- Guides a battery plug on a cart. Pushed in, the plug must bolt the battery drawer shut; pulled, it must stay put beside the drawer's way.
- Datum: x right from the socket's mouth, y rearward from a cross beam's rear face, z up from the plug's axis.
- Plug body: x 0 to 70, y 13 to 46, z ±35. It pulls 60 to the right.
- Its grip: x 42 to 58, z 5 to 33, reaching back to y 101.
- The beam's face starts at z 9 and goes up. A plate stands at y 95, above z 73.
- The drawer moves rearward, left of x 6; its slides' tops are at z −55.
- A twin cable clamp, 30 × 37, sits at x 40, z 95, on one M6 screw.
- The drawer pushes with 0.95 kN in a bump. 60 a year.

A J-shaped trough does all three jobs: its back joins the beam, its floor carries the plug, and its lip stands behind it. With the plug in, 58 mm of it lies ahead of the lip, so the drawer cannot leave.

The trough is 150 long, from x 12 to 162, clear of the drawer. It leaves 3 mm under the plug and 3 behind it. The lip is 42 high and the grip passes 7 above it. From x 118 the lip rises to 62 as a horn, which meets the grip after exactly 60 of pull.

The bump of 0.95 kN at the lip's top gives about 98 MPa in 6 mm S235. The same 6 mm holds six turns of M6 thread for the clamp.

The back rises 169, so 116 of it lies on the beam. The part is laser-cut, bent twice and tapped.

CAD program (FreeCAD, mm):

```python
"""Plug cradle. A plate bent to a J. The origin is under its back; x points to the rear, y up"""

import FreeCAD as App
import Part
from FreeCAD import Vector

THIN, THICK = 10, 12  # plate thicknesses
POST_Y = 2245
POST_FOOT = 340
POST_BEAM_Y = (POST_Y + THICK / 2, POST_Y + POST_FOOT - THICK / 2)  # cross beams under the posts' faces
TRAY_T = 4
TRAY_REAR = 2645
BATTERY_SOCKET_AT = (280, 465)
PLUG_PULL = 60
GRIP_W = 16
GRIP_AT = 50
CRADLE_X, CRADLE_L, CRADLE_T, CRADLE_LIP, CRADLE_TOP, CRADLE_PLAY = 447, 150, 6, 42, 590, 3
CRADLE_HORN = 62  # the lip's far end stands so high, and stops the plug's grip
LEAD_CLAMP_AT = (400, 560)


def block(x0, x1, y0, y1, z0, z1):
    """A box between these faces."""
    return Part.makeBox(x1 - x0, y1 - y0, z1 - z0, Vector(x0, y0, z0))


SOCKET_W = 70
SOCKET_TOP = 28
SOCKET_L = 108
MOUTH = SOCKET_TOP - SOCKET_L
SOCKET_Y = TRAY_REAR - TRAY_T - THIN  # the battery socket's back
CRADLE_Y, CRADLE_Z = POST_BEAM_Y[1] + THICK / 2, BATTERY_SOCKET_AT[1] - SOCKET_W / 2 - CRADLE_PLAY - CRADLE_T
CRADLE_W, CRADLE_H = SOCKET_Y + CRADLE_PLAY + CRADLE_T - CRADLE_Y, CRADLE_TOP - CRADLE_Z
CRADLE_HOLE = (LEAD_CLAMP_AT[1] - CRADLE_Z, LEAD_CLAMP_AT[0] - CRADLE_X)
HORN_AT = BATTERY_SOCKET_AT[0] - MOUTH + GRIP_AT + GRIP_W / 2 + PLUG_PULL - CRADLE_X

t, w = CRADLE_T, CRADLE_W
z = -CRADLE_L / 2
up = Vector(0, 0, 1)
front_bend = Vector(2 * t, 2 * t, z)
rear_bend = Vector(w - 2 * t, 2 * t, z)
section = Part.Wire([
    Part.makeLine(Vector(2 * t, 0, z), Vector(w - 2 * t, 0, z)),
    Part.makeCircle(2 * t, rear_bend, up, 270, 360),
    Part.makeLine(Vector(w, 2 * t, z), Vector(w, CRADLE_HORN, z)),
    Part.makeLine(Vector(w, CRADLE_HORN, z), Vector(w - t, CRADLE_HORN, z)),
    Part.makeLine(Vector(w - t, CRADLE_HORN, z), Vector(w - t, 2 * t, z)),
    Part.makeCircle(t, rear_bend, up, 270, 360),
    Part.makeLine(Vector(w - 2 * t, t, z), Vector(2 * t, t, z)),
    Part.makeCircle(t, front_bend, up, 180, 270),
    Part.makeLine(Vector(t, 2 * t, z), Vector(t, CRADLE_H, z)),
    Part.makeLine(Vector(t, CRADLE_H, z), Vector(0, CRADLE_H, z)),
    Part.makeLine(Vector(0, CRADLE_H, z), Vector(0, 2 * t, z)),
    Part.makeCircle(2 * t, front_bend, up, 180, 270),
])
cradle = Part.Face(section).extrude(Vector(0, 0, CRADLE_L))
cradle = cradle.cut(block(w - t, w, CRADLE_LIP, CRADLE_HORN, -CRADLE_L / 2, HORN_AT))
cradle = cradle.cut(Part.makeCylinder(3, t + 2, Vector(-1, *CRADLE_HOLE), Vector(1, 0, 0)))  # M6

result = cradle
Part.show(result)
```
